Outer half of the right upper arm of a toy robot. It hangs on a shoulder joint and carries the forearm. Datum: shoulder axis; x outward from the robot's middle, z up with the arm hanging.

- The inner half meets it at a slanting seam: x = 42 − 0.268 z. It has a hollow peg that turns in the torso, open from x = 30.5 outward.
- A retaining cap closes that peg from inside the torso; its screw, 2.3 × 12, reaches x = 38.6 and must bite in this part.
- Elbow axis at z = −23.5. The forearm is 8.2 mm wide there, between x = 44.2 and 52.4, with a 6.4 mm bore.
- The elbow bends 75° and must stop at both ends against a twist of 0.45 N m.
- All screws enter from the inner side; one, 2 × 6, at z = 11.2 has its head at x = 36.8.
- Pull on the hand: 90 N.

The 90 N pull goes through the elbow, so its pin is moulded on this half and supported by the other. The pin is 6.3 mm thick and spans an 8.4 mm fork. As a beam on two supports it sees 90 × 8.4/4 = 189 N mm, about 8 MPa. A screw from the inner side holds its end.

Two arc-shaped keys stand 2.2 mm high round the pin, 50° long, and run in grooves of the forearm. They end the swing. If these two took the whole twist, each would bear about 55 N, or 14 MPa.

A long 4.4 mm post reaches through the hollow shoulder peg. The cap's screw bites 8 mm into it and so clamps cap, peg and this half together. The upper screw lies under the shoulder's rounded top, so its pilot ends in a cone, like the screw's point, and doesn't break through.

It's all one ABS moulding with 1.5 mm walls, drawn off at the slanting seam.

The model, in CadQuery:

```python
"""Upper arm outer right. It is drawn as the left one, with x outward, and mirrored at the end: in the result, outward is -x."""

import math
import cadquery as cq

WALL = 1.5
DRAFT = 1.5  # degrees on outer walls
PIN_DRAFT = 0.6  # degrees on posts, ribs and bores
SHUT_DRAFT = 3.5  # degrees on the edges of windows, where core and cavity shut on each other
FAR = 40  # a boss drawn this long has reached its wall
PILOT_D = 1.8
POST_D = 4.6
SMALL_PILOT_D = 1.6
SMALL_POST_D = 4.2
SHOULDER_X = 33
SHOULDER_SEAT_L = 3.8
ARM_SEAM, ARM_RAKE, ELBOW_Z = 42, -0.268, -23.5
PAULDRON_ROWS = ((-12.6, 36, 56, -10.6, 10.6, 0.7), (-6, 34.5, 55, -12.6, 12.6, 0.7), (0, 34.3, 53.8, -13.2, 13.2, 0.68), (5, 34.3, 51.7, -12.2, 12.2, 0.66),
                 (9.4, 34.5, 48.4, -9.3, 9.3, 0.64), (12, 34.8, 44.4, -5.4, 5.4, 0.62), (13, 35.4, 41.4, -2.8, 2.8, 0.6))
FIN_ROWS = ((7.5, 33.9, 42.4, -9.4, 9.2, 0.95), (14, 33.9, 40.4, -7.4, 8.2, 0.95), (18, 34, 39.2, -1, 6.6, 0.95))
BADGE, BADGE_PROUD = (-7.4, 7.4, -7.5, 8.6, 7), 0.5
BICEPS_ROWS = ((-22, 41.2, 55.2, -5.9, 5.9, 0.88), (-16, 41, 55, -6.1, 6.1, 0.88), (-9, 40.8, 54, -6.3, 6.3, 0.88))
ELBOW_D, ELBOW_X, ELBOW_HUB_D, ELBOW_HUB_X, ELBOW_GAP = 13, 56, 7.4, 57.3, (44.1, 52.5)
ELBOW_PIN_D = 6.2
ELBOW_KEY_R = 5
ELBOW_KEY_H = 2.2
ELBOW_KEY_ANGLE = 50
ARM_SCREW_Z, ARM_SCREW_X = 11.2, 36.8  # on the inner face, over the peg
ARM_PILOT_X, ARM_PILOT_TIP_D = (41.4, 43.4), 0.3  # its pilot ends in a cone like the screw's point, under the shoulder's rounded top
PEG_END_X = SHOULDER_X - SHOULDER_SEAT_L - 0.2
FOREARM_SEAM = 48.3


def slope(degrees):
    return math.tan(math.radians(degrees))


def turned(profile, z=0):
    """The profile (radius, place along x) revolved about the line along x at that height."""
    points = [(x, r) for r, x in profile]
    return cq.Workplane("XZ", origin=(0, 0, z)).polyline(points).close().revolve(360, (0, 0, 0), (1, 0, 0))


def pin(z, start, end, d, draft=0, lead=0):
    """A round pin or hole of diameter d at start, which narrows toward end by the draft; lead chamfers that end."""
    tip = d / 2 - abs(end - start) * slope(draft)
    nose = [(tip, end - math.copysign(lead, end - start)), (tip - lead, end)] if lead else [(tip, end)]
    return turned([(0, start), (d / 2, start), *nose, (0, end)], z)


def even(rows, count):
    """That many rows at even steps, on curves that pass through the given rows and never overshoot them."""
    steps = [math.hypot(b[0] - a[0], max(abs(v - u) for u, v in zip(a[1:5], b[1:5]))) for a, b in zip(rows, rows[1:])]
    rates = [[(v - u) / h for u, v in zip(a, b)] for a, b, h in zip(rows, rows[1:], steps)]
    slopes = [rates[0], *([2 * p * q / (p + q) if p * q > 0 else 0 for p, q in zip(a, b)] for a, b in zip(rates, rates[1:])), rates[-1]]
    starts, out = [sum(steps[:k]) for k in range(len(steps) + 1)], []
    for i in range(count):
        run = i * starts[-1] / (count - 1)
        k = min(sum(s <= run for s in starts), len(steps)) - 1
        t, h = (run - starts[k]) / steps[k], steps[k]
        out.append([(1 + 2 * t) * (1 - t) ** 2 * a + t * (1 - t) ** 2 * h * p + t * t * (3 - 2 * t) * b + t * t * (t - 1) * h * q
                    for a, b, p, q in zip(rows[k], rows[k + 1], slopes[k], slopes[k + 1])])
    return out


def sunk(rows, depth):
    """The rows of the surface that lies depth under the given one, or over it if depth is negative."""
    fine, first, last = even(rows, 400), rows[0][0], rows[-1][0]
    out = []
    for row in even(rows, min(max(round((last - first) / 2.4), 3 * len(rows) // 2), 42)):
        along = first + depth + (row[0] - first) * (last - first - 2 * depth) / (last - first)
        if depth > 0:  # as far as a ball of that radius can roll inside
            near = [(r, math.sqrt(depth**2 - (r[0] - along) ** 2)) for r in fine if abs(r[0] - along) < depth]
            sizes = [way * min(way * r[i] - reach for r, reach in near) for i, way in zip((1, 2, 3, 4), (-1, 1, -1, 1))]
        else:
            sizes = [row[i] - way * depth for i, way in zip((1, 2, 3, 4), (-1, 1, -1, 1))]
        out.append((along, *sizes, row[5]))
    return out


def arm_body(rows, depth=0):
    """The outer half of a sculpted body through rows (z, low and high x, low and high y, fullness: 0.55 an ellipse, 1 nearly square),
    with draft all round. The parting lies at ARM_SEAM + ARM_RAKE x z. depth: the surface that far under the skin."""
    rows, sections, rims = sunk(rows, depth), [], []
    for k, (z, _, high, y0, y1, fullness) in enumerate(rows):
        mid, top = ARM_SEAM + ARM_RAKE * z, (y0 + y1) / 2
        tilt = slope(DRAFT) * (1 - 2 * k / (len(rows) - 1)) ** 3

        def spot(y, x):
            return cq.Vector(x, y, z + tilt * abs(x - mid))

        edges = []
        for end, way in ((y0, 1), (y1, -1)):
            lean = math.copysign(min(slope(DRAFT) * fullness * abs(high - mid), (1 - fullness) * abs(top - end)), top - end)
            poles = [spot(end, mid), spot(end + lean, mid + fullness * (high - mid)), spot(top + fullness * (end - top), high), spot(top, high)]
            edges.append(cq.Edge.makeBezier(poles[::way]))
        sections.append(cq.Wire.assembleEdges(edges))
        rims.append((spot(y0, mid), spot(y1, mid)))

    # the sections are open toward the parting: only the sculpted faces of the loft are kept, and flat ones close them
    skin = [face for face in cq.Solid.makeLoft(sections).Faces() if face.geomType() != "PLANE"]
    bases = [cq.Edge.makeLine(*rims[0]), cq.Edge.makeLine(*rims[-1])]
    flat = []
    for face in skin:
        for edge in face.Edges():
            middle = edge.positionAt(0.5)
            if abs(middle.x - ARM_SEAM - ARM_RAKE * middle.z) < 1e-4:
                flat.append(edge)
    loops = [[*sections[0].Edges(), bases[0]], [*sections[-1].Edges(), bases[1]], [*flat, *bases]]
    caps = [cq.Face.makeFromWires(cq.Wire.assembleEdges(loop)) for loop in loops]
    solid = cq.Solid.makeSolid(cq.Shell.makeShell([*skin, *caps]))
    if solid.Volume() < 0:  # inside out
        solid = cq.Solid.makeBox(100, 100, 100, cq.Vector(0, -50, -50)).cut(solid)
    return cq.Workplane(obj=solid)


def elbow_keys():
    """The two keys on a cheek of the fork that end the elbow's swing."""
    axis = (0, 0, ELBOW_Z), (1, 0, ELBOW_Z)
    key = (
        cq.Workplane("XZ", origin=(0, 0, ELBOW_Z))
        .moveTo(ELBOW_GAP[1] - ELBOW_KEY_H, 2.5)
        .rect(ELBOW_KEY_H + 0.6, ELBOW_KEY_R - 2.5, centered=False)
        .revolve(ELBOW_KEY_ANGLE, (0, 0, 0), (1, 0, 0))
        .rotate(*axis, -ELBOW_KEY_ANGLE / 2)
    )
    return key.union(key.rotate(*axis, 180))


def badge():
    y0, y1, z0, z1, radius = BADGE
    start, end = 46, 60
    shrink = (end - start) * slope(DRAFT)
    base = cq.Sketch().rect(y1 - y0, z1 - z0).vertices().fillet(radius)
    tip = cq.Sketch().rect(y1 - y0 - 2 * shrink, z1 - z0 - 2 * shrink).vertices().fillet(radius - shrink)
    prism = (
        cq.Workplane("YZ", origin=(start, (y0 + y1) / 2, (z0 + z1) / 2))
        .placeSketch(base, tip.moved(cq.Location(cq.Vector(0, 0, end - start))))
        .loft(ruled=True)
    )
    return arm_body(PAULDRON_ROWS, -BADGE_PROUD).intersect(prism)


def arm_pilot():
    (full, end), r = ARM_PILOT_X, SMALL_PILOT_D / 2 + 0.02
    return turned([(0, ARM_SCREW_X), (r, ARM_SCREW_X), (r - (full - ARM_SCREW_X) * slope(PIN_DRAFT), full), (ARM_PILOT_TIP_D / 2, end), (0, end)], ARM_SCREW_Z)


def elbow_pin():
    return pin(ELBOW_Z, ELBOW_GAP[1] + 1, ELBOW_GAP[0] - 0.6, ELBOW_PIN_D + 0.1, PIN_DRAFT, 0.3)


def upper_arm_outside():
    face, hub, r = ELBOW_X, ELBOW_HUB_X, ELBOW_D / 2
    start = ELBOW_GAP[1] - 1
    cheek = [(0, start), (r + 0.1, start), (r, face - 0.8), (r - 0.8, face), (ELBOW_HUB_D / 2, face), (ELBOW_HUB_D / 2 - 0.5, hub), (0, hub)]
    return (
        arm_body(PAULDRON_ROWS)
        .union(arm_body(FIN_ROWS))
        .union(arm_body(BICEPS_ROWS))
        .union(turned(cheek, ELBOW_Z))
        .union(elbow_keys())
        .union(badge())
        .union(pin(0, PEG_END_X + WALL, ARM_SEAM + 2, POST_D - 0.2, -PIN_DRAFT))
        .union(elbow_pin())
    )


def upper_arm_inside():
    low, high = FOREARM_SEAM - 9, ELBOW_GAP[1] + 0.5
    bottom = ELBOW_Z + ELBOW_D / 2
    biceps_room = arm_body(BICEPS_ROWS, WALL).intersect(
        cq.Workplane("XY", origin=(low, 0, bottom)).box(high - low, 18, -bottom, centered=(False, True, False))
    )

    z0, z1 = ELBOW_Z - 9, bottom + 0.2
    run = FOREARM_SEAM - 2.5 - ELBOW_GAP[1]
    grow = abs(run) * slope(SHUT_DRAFT)
    fork = (
        cq.Workplane("YZ", origin=(ELBOW_GAP[1], 0, (z0 + z1) / 2))
        .rect(18, z1 - z0)
        .workplane(offset=run)
        .rect(18 + 2 * grow, z1 - z0 + 2 * grow)
        .loft(ruled=True)
    )

    return (
        arm_body(PAULDRON_ROWS, WALL)
        .union(biceps_room)
        .union(fork)  # the fork
        .cut(elbow_keys())
        .cut(pin(ARM_SCREW_Z, ARM_SEAM - 5, ARM_SEAM - 5 + FAR, SMALL_POST_D, -PIN_DRAFT))
        .union(arm_pilot())
        .cut(pin(0, PEG_END_X + WALL, 56, POST_D - 0.2, -PIN_DRAFT))
        .cut(elbow_pin())
        .union(pin(0, PEG_END_X + WALL - 2, PEG_END_X + WALL + 18, PILOT_D + 0.04, PIN_DRAFT))
        .union(pin(ELBOW_Z, ELBOW_GAP[0] - 2, ELBOW_GAP[0] + 10.5, SMALL_PILOT_D + 0.04, PIN_DRAFT))
    )


piece = upper_arm_outside().cut(upper_arm_inside())

result = piece.mirror("YZ")
```
